Water thrown off by a rotor leaves a steel bowl through a slot in its floor, and this part has to collect it there and carry it into a hose behind the bowl. The bowl is 320 mm across outside and tilts 10° down to the rear; from the back of its rear wall (z = 0) the slot runs forward to z = 220, 45.1 mm wide, and joins a round 45.1 mm outlet in the rear wall, centred 156 mm from the bowl's axis, round a corner of 10 mm outside radius, while a separate plate closes the front end. The rear wall is flat out to 87.5 mm from the bowl's axis and slopes forward by 1° beyond. The hose has a DN40 coupling for 48.3 mm pipe and needs at least 25 mm of free length, the flow is 8 L/min of deionised water or 180 L/min of nitrogen, the bowl is 1.5 mm 316L sheet, and 150 are needed a year.

The hose coupling already asks for 48.3 mm pipe, and the slot is as wide as the bore of such a pipe with a 1.6 mm wall. So a single length of stock 316L tube can be both trough and stub, with no transition to weld or to trap water.

It is sawn 249 mm long and opened on the mill. Forward of the rear wall, everything up to 2.4 mm beyond the tube's axis is cut away, so that its edges lie on the bowl's outside. A 10 mm radius in the cut follows the bowl's corner. The last 29 mm stay round and plain for the coupling.

The trough left below the cut has about 690 mm², so when it runs full, 8 L/min needs 0.19 m/s. In the round stub, nitrogen runs at 1.9 m/s, which adds almost no pressure. The 1.6 mm wall is close to the bowl's 1.5 mm, so both edges melt alike in the weld.

CAD program (OpenSCAD, mm):

```openscad
// Drain pipe. Its axis is the z axis, with z = 0 at the back of the bowl's rear wall; the bowl's axis lies at x = -156.

$fn = 96;

SHEET = 1.5;  // the bowl's sheet, taken as even though spinning thins it
BORE_R = 158.5;
DEPTH = 250;
WALL_R = BORE_R + SHEET;
CORNER_R = 8.5;
FLAT_R = 87.5;  // the bowl's rear wall is flat out to this radius,
DISH = 1;       // and rises by DISH degrees beyond it
PIPE_D = 48.3;  // 1-1/2 inch pipe to ISO 1127: takes a DN40 drain coupling
PIPE_WALL = 1.6;
PIPE_BORE = PIPE_D - 2 * PIPE_WALL;
DRAIN_X = 156;
TROUGH_L = 220;
STUB_L = 29;
SADDLE_X = sqrt(pow(WALL_R, 2) - pow(PIPE_BORE / 2, 2));  // where the opened pipe lies on the wall
SADDLE_Z = (DRAIN_X - PIPE_D / 2 - FLAT_R) * tan(DISH);  // and on the rear wall
SADDLE_R = CORNER_R + SHEET;

module tube() {
    translate([0, 0, -STUB_L])
        linear_extrude(STUB_L + TROUGH_L)
            difference() {
                circle(d = PIPE_D);
                circle(d = PIPE_BORE);
            }
}

module saddle() {
    rotate([90, 0, 0])
        linear_extrude(2 * PIPE_D, center = true)
            translate([SADDLE_X - DRAIN_X - PIPE_D, SADDLE_Z])
                offset(r = SADDLE_R)
                    offset(delta = -SADDLE_R)
                        square([PIPE_D, DEPTH]);
}

difference() {
    tube();
    saddle();
}
```
